Design the plate that carries strip between the piercing and perforating stations of a progressive die. Nothing is cut on it. The strip is oiled stainless, 0.5 x 605 mm, fed 30 times a minute and pressed flat on the plate at each stroke.

The datum is the plate's centre, on the strip's centre line, with x along the feed. Neighbouring plates begin at x = -292 and 292. The face must lie 45 mm above the backing plate. Stop blocks 774 mm apart limit the width.

Seats are needed for:
- 22 mm pilot bushes at x = -189, 1 and 191, y = ±281
- 34 mm lifter bushes at x = -234, 32 and 225, y = ±310
- 50 mm guide bushes at (-166, ±343), (88, 343) and (164, -343)
- 18 mm lift pins at x = -268, -1 and 267, y = ±120
- 12 M6 keeper screws with 13.6 mm heads, one beside each pilot and lifter bush, to hold it down by a 2 mm wide step that lies 6 mm below the face

Lifters and pins push up with 34 N each, 12 x 34 = 408 N in all. Yearly need: four.

With no cutting edge and only about 400 N of spring force, this plate has two tasks: to hold its bushes in the right places and to resist wear from the strip. 42CrMo4 with a nitrided face does both without a through-hardening that could warp it. It is milled and ground, and all seats are bored in one set-up, so their spacing does not depend on re-clamping.

The length is 583.6 mm, 0.2 mm short of each joint, and the width 760 mm, which leaves 7 mm to each stop block. The lift pins run directly in 18 mm bores.

Nine M16 screws in three rows hold it, with heads sunk 4 mm below the face. Two 12 mm dowels, 720 mm apart, locate it. At about 150 kg (584 x 760 x 45 mm of steel, less the holes) it needs a crane, so ten M10 threads are spread round it. They have clearance holes below, and a jack screw can push on the backing plate to free the dowelled plate.

CAD program (CadQuery, mm):

```python
"""Middle die."""

import cadquery as cq


def both(*places):
    """Each place and its twin on the other side of the strip's centre line."""
    return [(x, side * y) for x, y in places for side in (1, -1)]


M6_PITCH = 1
M10_CLEAR = 11
M16_CLEAR, M16_CBORE = 17.5, 26
FEED = 190
DIE_T = 45
DIE_W = 760
DIE_ENDS = (-376, 208)
EDGE_Y, SMALL_Y, GUIDE_Y, LIFTER_Y, PILOT_Y = 355, 360, 343, 310, 281  # rows along the edges
INNER_Y = 120  # row under the strip
DIE_SCREWS = both(*[(x, EDGE_Y) for x in (-352, -85, 183)]) + [(x, 0) for x in (-352, -85, 183)]
DIE_CBORE, DIE_BEVEL, DIE_GAP = 20, 1.5, 0.4
DIE_X = (DIE_ENDS[0] + DIE_ENDS[1]) / 2
DIE_L = DIE_ENDS[1] - DIE_ENDS[0] - DIE_GAP
DOWEL_D = 12
DIE_DOWELS = both((130, SMALL_Y))
JACK_D = 10
JACK_THREAD = 20  # M10 for jack screws and lifting eyes, all round the plate's centre of mass
JACK_HOLES = both(*[(x, SMALL_Y) for x in (-325, -301, 156)], *[(x, PILOT_Y) for x in (-355, 188)])
GUIDE_D = 50
GUIDES = both((-250, GUIDE_Y)) + [(4, GUIDE_Y), (80, -GUIDE_Y)]
PILOT_X = -843
PILOT_BUSH_D = 22
PILOTS = both(*[(PILOT_X + k * FEED, PILOT_Y) for k in range(3, 6)])
LIFTERS = both(*[(x, LIFTER_Y) for x in (-318, -52, 141)])
LIFT_PINS = both(*[(x, INNER_Y) for x in (-352, -85, 183)])
LIFTER_BUSH_D = 34
LIFT_PIN_D = 18
KEEPER_D, KEEPER_THREAD = 6, 20
KEEPER_DEPTH = 6
KEEPER_OFFSET = 5
KEEPER_CBORE = 15
KEEPERS = (both(*[(x, y + LIFTER_BUSH_D / 2 + KEEPER_OFFSET) for x, y in LIFTERS[::2]])
           + both(*[(x, y + PILOT_BUSH_D / 2 + KEEPER_OFFSET) for x, y in PILOTS[::2]]))

# The plate is centred on its own middle; the holes are placed along the strip.
piece = (
    cq.Workplane("XY")
    .box(DIE_L, DIE_W, DIE_T, centered=(True, True, False))
    .faces(">Z").edges().chamfer(DIE_BEVEL)
    .faces(">Z").workplane(origin=(-DIE_X, 0, DIE_T))
    .pushPoints(DIE_DOWELS).hole(DOWEL_D)
    .pushPoints(GUIDES).hole(GUIDE_D)
    .pushPoints(DIE_SCREWS).cboreHole(M16_CLEAR, M16_CBORE, DIE_CBORE)
    .pushPoints(JACK_HOLES).hole(JACK_D)
    .pushPoints(KEEPERS).cboreHole(KEEPER_D, KEEPER_CBORE, KEEPER_DEPTH, KEEPER_THREAD)
    # a blind thread is drilled three pitches deeper
    .pushPoints(KEEPERS).hole(KEEPER_D - M6_PITCH, KEEPER_THREAD + 3 * M6_PITCH)
    .pushPoints(LIFTERS).hole(LIFTER_BUSH_D)
    .pushPoints(LIFT_PINS).hole(LIFT_PIN_D)
    .pushPoints(PILOTS).hole(PILOT_BUSH_D)
)

# The jack holes are opened up from below, as far as their threads.
jack_clearance = (
    cq.Workplane("XY", origin=(-DIE_X, 0, 0))
    .pushPoints(JACK_HOLES)
    .circle(M10_CLEAR / 2)
    .extrude(DIE_T - JACK_THREAD)
)

result = piece.cut(jack_clearance)
```
